- Joins an ankle servo to the shoe of a walking toy, and guides the leg's front end on the ankle's axis.
- Datum: where the axis meets the servo's front face; distances forward, sideways and down.
- Servo shaft: 20-tooth spline, 4.8 mm over the tips, 4.3 at the roots, 3 long, with a pilot for a 1.7 x 6 screw (head 3.2 wide).
- Leg: ABS wall from 2.2 to 3.7 forward, with a 7.85 mm bore on the axis.
- Shoe: floor 10.1 below the axis, 1.4 thick; front wall at 7.6 forward. The floor has 2 mm holes 4.8 either side, 5.7 forward, and between them a slot 3.2 x 2.35, centred 6.3 forward.
- Motion: ±25 degrees, thousands of steps.
- Load: 0.14 N m at stall; half of 326 g on the bore.
- Two a robot, 120,000 a year.

Only 3.9 mm lies between leg and shoe wall, so the upright that carries the torque is a plate 3.4 mm thick. It leaves 0.3 mm to the leg and 0.2 mm to the shoe.

Acetal slides well in the leg's ABS without upkeep, so the horn is its own bearing: a 7.6 mm journal with 0.25 mm of play. Injection moulding forms the journal, splined socket and plate together.

The spline's socket is 2.8 mm deep. Behind it a 1.3 mm web takes the centre screw, whose head sinks into a 4.6 mm well. Round the spline 1.4 mm of wall remains.

At its foot the plate is 15 mm wide. Two 1.7 x 6 screws come up through the shoe's floor and bite 4.6 mm. They stand 9.6 mm apart, so the stalled servo pulls on one of them with at most 140 / 9.6 = 14.6 N. A small tongue fits the slot and sets the horn square before the screws are driven.

The part in CadQuery (millimetres):

```python
"""Ankle horn. The brief's datum lies at (0, -13.8, 15.5); forward is -y, sideways is x and down is -z."""

import math
import cadquery as cq

RIB_DRAFT = 0.6
SMALL_PILOT = 1.35
SMALL_CLEAR = 2.0
ANKLE_Z = 15.5
WELL_FLOOR = 5.4
SPLINE, SPLINE_LONG, HORN_WEB = (4.8, 4.3, 20), 3, 1.3  # the 9 g class's standard spline: tip, root, teeth
ANKLE_SERVO_Y = -13.8
ANKLE_JOURNAL = 7.6
ANKLE_PLATE_Y = (17.8, 21.2)
ANKLE_PLATE = (15, 5.6)
ANKLE_SCREW_X = 4.8
UP = (0, 0, 1)
FORE = (0, -1, 0)
SIDES = (1, -1)


def sin(degrees):
    return math.sin(math.radians(degrees))


def cos(degrees):
    return math.cos(math.radians(degrees))


def tan(degrees):
    return math.tan(math.radians(degrees))


def boss(tip, way, d, length, draft=RIB_DRAFT):
    """A drafted post or core pin, d across at its tip, which widens along way toward its root."""
    return cq.Solid.makeCone(d / 2, d / 2 + length * tan(draft), length, tip, way)


def lead_in(mouth, way, d, size=0.4):
    """The chamfer at the mouth of a bore that runs along way."""
    return cq.Solid.makeCone(d / 2 + size, d / 2, size, mouth, way)


def spline(plane, length, more=0.0, sizes=SPLINE):
    """A servo's output spline, or with more its socket."""
    *across, teeth = sizes
    radii = [d / 2 + more for d in across]
    points = [(radii[k % 2] * cos(180 * k / teeth), radii[k % 2] * sin(180 * k / teeth)) for k in range(2 * teeth)]
    return cq.Workplane(plane).polyline(points).close().extrude(length)


def horn_socket(plane, well_d, well_long):
    """The socket on a servo's spline, the hole for the centre screw and the well for its head. A horn goes on with its servo centred; the controller stores what is left over."""
    web = plane.toWorldCoords((0, 0, SPLINE_LONG + HORN_WEB))
    mouth = plane.toWorldCoords((0, 0, 0.2))
    return (
        spline(plane, SPLINE_LONG, 0.03)
        .union(cq.Workplane(obj=lead_in(mouth, plane.zDir, SPLINE[1] - 0.1, 0.6)))
        .union(cq.Workplane(plane).circle(SMALL_CLEAR / 2).extrude(SPLINE_LONG + HORN_WEB))
        .union(cq.Workplane(obj=boss(web, plane.zDir, well_d, well_long)))
    )


ANKLE_PLANE = cq.Plane(origin=(0, ANKLE_SERVO_Y, ANKLE_Z), xDir=UP, normal=FORE)


def ankle_pilots():
    return (
        cq.Workplane("XY", origin=(0, -sum(ANKLE_PLATE_Y) / 2, -10))
        .pushPoints([(side * ANKLE_SCREW_X, 0) for side in SIDES])
        .circle(SMALL_PILOT / 2)
        .extrude(10 + WELL_FLOOR + 5.4)
    )


def ankle_plate():
    """The upright that stands in the shoe's well, with a tongue that sets it."""
    (wide, r), (near, far) = ANKLE_PLATE, ANKLE_PLATE_Y
    outline = [
        (-wide / 2, WELL_FLOOR),
        (wide / 2, WELL_FLOOR),
        (wide / 2, WELL_FLOOR + 5),
        (r - 0.35, ANKLE_Z + 1.9),
        (0.35 - r, ANKLE_Z + 1.9),
        (-wide / 2, WELL_FLOOR + 5),
    ]
    head = cq.Workplane("XZ", origin=(0, -near, ANKLE_Z)).circle(r).extrude(far - near)
    tongue = cq.Workplane("XY").box(3, 2.2, 1.2, centered=(True, False, False)).translate((0, -far, WELL_FLOOR - 1.2))
    return (
        cq.Workplane("XZ", origin=(0, -near, 0))
        .polyline(outline)
        .close()
        .extrude(far - near)
        .union(head)
        .union(tongue)
        .cut(ankle_pilots())
    )


horn = (
    cq.Workplane("XZ", origin=(0, ANKLE_SERVO_Y - 0.2, ANKLE_Z))
    .circle(ANKLE_JOURNAL / 2)
    .extrude(ANKLE_PLATE_Y[0] + ANKLE_SERVO_Y)
    .faces(">Y")
    .edges()
    .chamfer(0.4)
    .union(ankle_plate())
    .cut(horn_socket(ANKLE_PLANE, 4.6, 5))
)

result = horn
```
